One shaft carries both a wheel arm and one end of a sweeping deck. Measure along it from the middle of the hanger that supports it, outward positive.

The hanger's cheeks are reamed to 8.0 mm and span 14.8 to 16.8 mm on both sides of the middle. The arm turns on plastic bushes, bore 8.04 mm, at 17 to 21 mm on both sides. The deck's bush, of the same bore, lies inboard at −44 to −48 mm. The deck is located at its other end, so here it needs about half a millimetre of freedom.

Arm and deck each swing less than 20 degrees. The arm brings 190 N close to the hanger. The deck brings up to 280 N if its lift stalls while it is caught. The place is wet and dusty, and the shaft must come out for service. Quantity: 2,000 a year.

The deck's bush hangs 29 mm beyond the hanger's cheek, so bending decides. A shaft of 7.95 mm sees 280 N × 29 mm / 49 mm³ = 166 MPa. That is below the 190 MPa proof stress of soft 303 stainless, which also resists the floor water.

The shaft is sawn from bar, grooved at both ends and ground. At 7.95 mm it slides through the reamed cheeks and runs in the bushes.

Two E-clips hold it, so it can be pushed out once one is off. Their 6 mm grooves lie outside the loaded length. The clips stand 69.8 mm apart. This leaves 0.2 mm beside the arm and 0.6 mm beside the deck's bush, which gives the deck its float. Each end runs 3 mm past the clip's inner face, for a total of 75.8 mm, with 0.5 mm chamfers to find the bushes.

The model, in CadQuery:

```python
"""Pivot shaft, along Z about its own middle, which lies 13.7 mm inboard of the hanger's middle."""

import cadquery as cq

PIVOT_D = 8
ARM_Y = (124, 166)
CLIP_GROOVE = 6
CLIP_T = 0.7
END_PLAY = 0.2
SWEEP_Y = (-98, 120.8)


def turned(*corners):
    """A solid of revolution about Z, through corners (r, z)."""
    return cq.Workplane("XZ").polyline(corners).close().revolve(360, (0, 0, 0), (0, 1, 0))


def pin_profile(clip):
    """Half a pivot shaft, from its middle: an E-clip's groove begins at clip."""
    r, groove = PIVOT_D / 2 - 0.025, CLIP_GROOVE / 2
    return [(r, clip), (groove, clip), (groove, clip + CLIP_T + 0.05), (r, clip + CLIP_T + 0.05), (r, clip + 2.5), (r - 0.5, clip + 3), (0, clip + 3)]


def pivot_pin(clip):
    half = pin_profile(clip)
    return turned(*[(r, -z) for r, z in half[::-1]], *half)


STUBS = (-ARM_Y[1] - END_PLAY, SWEEP_Y[0] + 1.6), (SWEEP_Y[1] - 1 - END_PLAY, ARM_Y[1] + END_PLAY)  # two shafts, each from clip to clip: the first, built here, lets the sweeping deck float, and the second locates it
STUB_CLIPS = [(b - a) / 2 for a, b in STUBS]


def make_pivot_shaft():
    return pivot_pin(STUB_CLIPS[0])


result = make_pivot_shaft()
```
